- Carries an encoder's glass disc and joins it rigidly to a motor's shaft, yet must come off again in a dealer's workshop.
- Datum: rear face of the rear bearing; + points to the motor.
- Bearings: two of 10 mm bore, 5 wide, at 0 to +5 and +11 to +16. Their inner rings are held at both ends.
- Motor shaft: 1:10 taper socket, 9.25 mm at its mouth at +20.5 and 11 mm deep, then an M4 thread.
- Disc: bore 12 mm, 1 mm thick, glued with its front face at −2.5. It is centred optically while it turns.
- Circuit board behind it: 13 mm opening, from −5.4 to −7. All tools come through this.
- The shaft is turned by hand to its rough angle before it is locked.
- Only bearing drag and inertia load it. 3,000 a year.

A taper centres without play and needs no coupling. At 1:10 it holds itself by friction, so it also needs a way to be pushed out. The shaft is hollow: an M4 cap screw passes through and draws it in. The last 8 mm of the bore has an M5 thread, in which a longer screw jacks against the motor's shaft.

It is turned from stainless 303, which cuts freely and does not rust beside the optics. Taper and 10.005 mm bearing seat are cut in one set-up, so they run true. A shoulder and an E-clip groove hold the inner rings. At that groove, 8 mm across, 1.4 mm of wall remains round the 5.2 mm bore.

The disc sits on an 18 mm table. Its pilot is 11.8 mm, which leaves 0.1 mm all round for optical centring. The pilot reaches into the board's opening, where a counterbore of 7.5 mm sinks the screw's head and a slot across the pilot takes a screwdriver. The slot is 1.8 mm wide, for a blade of 10 x 1.6 mm, which spans the counterbore and passes the board's opening. A 1 mm slot would not do: a standard screwdriver that thin is only 5.5 mm wide, so it would drop into the counterbore. The shaft must be turned before the screw goes in: even when seated, the screw's head stands 0.5 mm above the floor of the 1 mm deep slot, and a loose one keeps the blade out.

CAD program (OpenSCAD, mm):

```openscad
/*
Encoder shaft.

Stations (names that end in _Z) are measured from the motor's mounting face. The part's own origin lies in the brief's datum, with +Z to the motor.
*/

$fn = 96;
eps = 0.01;

LEAD_IN = 0.5;
GASKET_GAP = 0.8;
FLANGE_T = 14;
PAD_H = 2;
FRAME_L = 92;
FRAME_Z = -FLANGE_T - PAD_H;
BRACKET_Z = FRAME_Z - FRAME_L;
PLATE_T = 5;
BOSS_L = 11;
BOSS_Z = BRACKET_Z - PLATE_T - BOSS_L;
COVER_SUNK = 1;
COVER_Z = BOSS_Z + COVER_SUNK;
BRACKET_FLOOR_Z = COVER_Z + GASKET_GAP;
ENCODER_BEARING = [10, 19, 5, 12.9];  // 6800
ENCODER_SHAFT_FIT = 0.005;
STUB_END_Z = -119;
TAPER_D = 9.25;
TAPER_L = 10;
TAPER = 1 / 10;
TAPER_ROOM = 1;
MOUNT_T = 0.3;
ENCODER_LIP_T = 1;
PRELOAD_H = 6;
E_CLIP_GROOVE_D = 8;
E_CLIP_GROOVE_W = 1.05;
TABLE_D = 18;
TABLE_RISE = 2.5;
TABLE_T = 1.7;
TABLE_NECK_D = 12;
DISC_PILOT_L = 3.5;
SETTING_SLOT_W = 1.8;  // for a 10 x 1.6 screwdriver, which spans the counterbore
SETTING_SLOT_DEEP = 1;
CENTRE_BORE_D = 5.2;
CENTRE_HEAD_D = 7.5;
CENTRE_HEAD_L = 4.5;
PUSH_OFF_THREAD = 8;
DISC_BORE_D = 12;
DISC_PLAY = 0.2;  // the disc is centred on its tracks within 0.005, turning in its own bearings, before its glue is cured
ENCODER_Z = BRACKET_FLOOR_Z - MOUNT_T;
BEARING_STACK = 2 * ENCODER_BEARING[2] + PRELOAD_H;
ENCODER_FACE_Z = ENCODER_Z - ENCODER_LIP_T - BEARING_STACK;

// Radius and height of the encoder's taper at that depth in the motor's shaft.
function taper_at(depth) =
    [(TAPER_D - depth * TAPER) / 2, STUB_END_Z + depth - ENCODER_FACE_Z];

// Outline from the taper's end; the origin lies in the shoulder on the rear bearing.
function encoder_shaft_front() =
    let (
        seat = (ENCODER_BEARING[0] + ENCODER_SHAFT_FIT) / 2,
        table = TABLE_T - TABLE_RISE,
        taper_tip = taper_at(TAPER_L),
        taper_end = taper_at(-TAPER_ROOM)
    )
    [
        [taper_tip[0] - 0.3, taper_tip[1]],
        taper_at(TAPER_L - 0.3),
        taper_end,
        [seat, taper_end[1] - LEAD_IN],
        [seat, 0],
        [TABLE_NECK_D / 2, 0],
        [TABLE_NECK_D / 2, table],
        [TABLE_D / 2, table]
    ];

// Outline from the table to the disc pilot's end.
function encoder_shaft_rear() =
    let (
        pilot = (DISC_BORE_D - DISC_PLAY) / 2,
        end = -TABLE_RISE - DISC_PILOT_L
    )
    [
        [TABLE_D / 2, -TABLE_RISE],
        [pilot, -TABLE_RISE],
        [pilot, end + 0.3],
        [pilot - 0.3, end]
    ];

tip = taper_at(TAPER_L)[1];
end = -TABLE_RISE - DISC_PILOT_L;
thread = tip - PUSH_OFF_THREAD;
seat = end + CENTRE_HEAD_L;
bore = [
    [CENTRE_HEAD_D / 2, end],
    [CENTRE_HEAD_D / 2, seat],
    [CENTRE_BORE_D / 2, seat],
    [CENTRE_BORE_D / 2, thread],
    [5 / 2, thread],
    [5 / 2, tip]
];

module half_section() {
    difference() {
        polygon(concat(encoder_shaft_front(), encoder_shaft_rear(), bore));
        // E-clip groove
        translate([E_CLIP_GROOVE_D / 2, BEARING_STACK])
            square([(TABLE_D - E_CLIP_GROOVE_D) / 2, E_CLIP_GROOVE_W]);
    }
}

module shaft() {
    difference() {
        rotate_extrude() half_section();
        // setting slot
        translate([-TABLE_D / 2, -SETTING_SLOT_W / 2, end - eps])
            cube([TABLE_D, SETTING_SLOT_W, SETTING_SLOT_DEEP + eps]);
    }
}

shaft();
```
